Sheets like this one, 960,000 a year, make up the stator core of an eight-pole servo motor that runs at 3000 rpm, so its flux turns at 200 Hz. All radii are from the shaft's axis: the aluminium housing is bored to 100 mm diameter and must grip the core, the rotor is 58.5 mm across, and twelve coils, one to a tooth, lie between radii 33 and 42.5 mm, building up from 3.25 to 5.8 mm a side over 0.5 mm liners. An M4 screw at 90° reaches in to radius 47.5 to clock the core, end insulators have 2.4 mm pegs at radius 44 at 0° and 180°, and the press gives 60 tonnes.

At 200 Hz eddy currents matter, so the sheet is 0.5 mm M400-50A, stamped in a progressive die. With slot punches that run 1.5 mm past the bore, the die cuts about 1.17 m, and 1,170 × 0.5 × 470 MPa is 28 t, well inside the press.

The outside is 100.1 mm, which gives the housing 0.1 mm of grip, and the 60 mm bore leaves 0.75 mm round the rotor. Teeth are parallel, 7.5 mm wide, so that a coil fits snugly along its whole depth. Their tips leave a 3 mm slot mouth. The slots' flat floors lie 44.25 mm from the axis, and at their corners at least 5.2 mm of yoke remains, except beside the screw's notch, where the two nearest corners keep only 3.5 mm.

Four studs, half-sheared 0.25 mm and 0.02 mm tight in the next sheet, lock the pack without welding. Studs, peg holes and the 4.1 mm notch for the screw all sit in line with teeth, where the yoke is broadest.

CAD program (build123d, mm):

```python
"""Stator lamination. Four half-sheared studs lock each sheet into the next."""

from math import cos, dist, radians, sin, tan
from build123d import *

SHEET_T = 0.5
INTERLOCK_R = 44
INTERLOCK_D = 2.5
INTERLOCK_H = 0.25
INTERLOCK_FIT = 0.02
PEG_HOLE = 2.5
STATOR_D, STATOR_BORE, SHRINK_FIT = 100, 60, 0.1  # a bonded shrink fit: tight up to 106 C, and the epoxy holds beyond
LOCK_NOTCH_W = 4.1
LOCK_NOTCH_DEEP = 3.2
TEETH, TOOTH_W, SLOT_MOUTH, SLOT_TOP, SLOT_FLOOR = 12, 7.5, 3, 32, 44.25
LINER_T = 0.5
LINER_R = 0.5
SLOT_CORNER = 0.8
UP = (Align.CENTER, Align.CENTER, Align.MIN)
CUT = Mode.SUBTRACT


def polar(r, angle):
    return r * cos(radians(angle)), r * sin(radians(angle))


def circle_of(r, count, first=0):
    return [polar(r, first + k * 360 / count) for k in range(count)]


INTERLOCKS, PEGS = circle_of(INTERLOCK_R, 4, 30), circle_of(INTERLOCK_R, 2)
HALF_SLOT = 180 / TEETH


def outline(points, plane=Plane.XY):
    """A closed sketch through (u, v) or (u, v, corner radius)."""
    with BuildSketch(plane) as sketch:
        with BuildLine():
            Polyline(*[p[:2] for p in points], close=True)
        make_face()
        for radius in sorted({p[2] for p in points if len(p) == 3}):
            corners = sketch.vertices()
            fillet([min(corners, key=lambda v: dist((v.X, v.Y), p[:2])) for p in points if p[2:] == (radius,)], radius)
    return sketch.sketch


def disc(d, z0, z1, mode=Mode.ADD):
    with Locations((0, 0, z0)):
        Cylinder(d / 2, z1 - z0, align=UP, mode=mode)


def holes(points, d, z0, z1):
    with Locations(*points):
        disc(d, z0, z1, CUT)


def pad(plane, w, h, length, radius=0, taper=0, at=((0, 0),), mode=Mode.ADD):
    """Rectangles on a plane, extruded with draft."""
    with BuildSketch(plane) as sketch:
        with Locations(*at):
            RectangleRounded(w, h, radius) if radius else Rectangle(w, h)
    extrude(sketch.sketch, length, taper=taper, mode=mode)


def slot_half_width(u, inset=0):
    """Half the width of a slot at u from the axis, between its parallel-sided teeth."""
    return u * tan(radians(HALF_SLOT)) - (TOOTH_W / 2 + inset) / cos(radians(HALF_SLOT))


def slot_points():
    half = [(STATOR_BORE / 2 - 1.5, SLOT_MOUTH / 2, 0.3), (SLOT_TOP - 1, SLOT_MOUTH / 2, 0.3), (SLOT_TOP, slot_half_width(SLOT_TOP), SLOT_CORNER),
            (SLOT_FLOOR, slot_half_width(SLOT_FLOOR), LINER_R + LINER_T)]
    return [(u, -v, r) for u, v, r in half] + half[::-1]


def slotted_disc(d, bore):
    with BuildSketch() as sheet:
        Circle(d / 2)
        Circle(bore / 2, mode=CUT)
        slot = outline(slot_points())
        with PolarLocations(0, TEETH, HALF_SLOT):
            add(slot, mode=CUT)
    return sheet.sketch


with BuildPart() as lamination:
    extrude(slotted_disc(STATOR_D + SHRINK_FIT, STATOR_BORE), SHEET_T)
    pad(Plane.XY, LOCK_NOTCH_W, 2 * LOCK_NOTCH_DEEP, SHEET_T, 0.5, at=[(0, STATOR_D / 2)], mode=CUT)
    holes(PEGS, PEG_HOLE, 0, SHEET_T)
    with Locations(*INTERLOCKS):
        disc(INTERLOCK_D, SHEET_T, SHEET_T + INTERLOCK_H)
    holes(INTERLOCKS, INTERLOCK_D - INTERLOCK_FIT, 0, INTERLOCK_H)

result = lamination.part
```
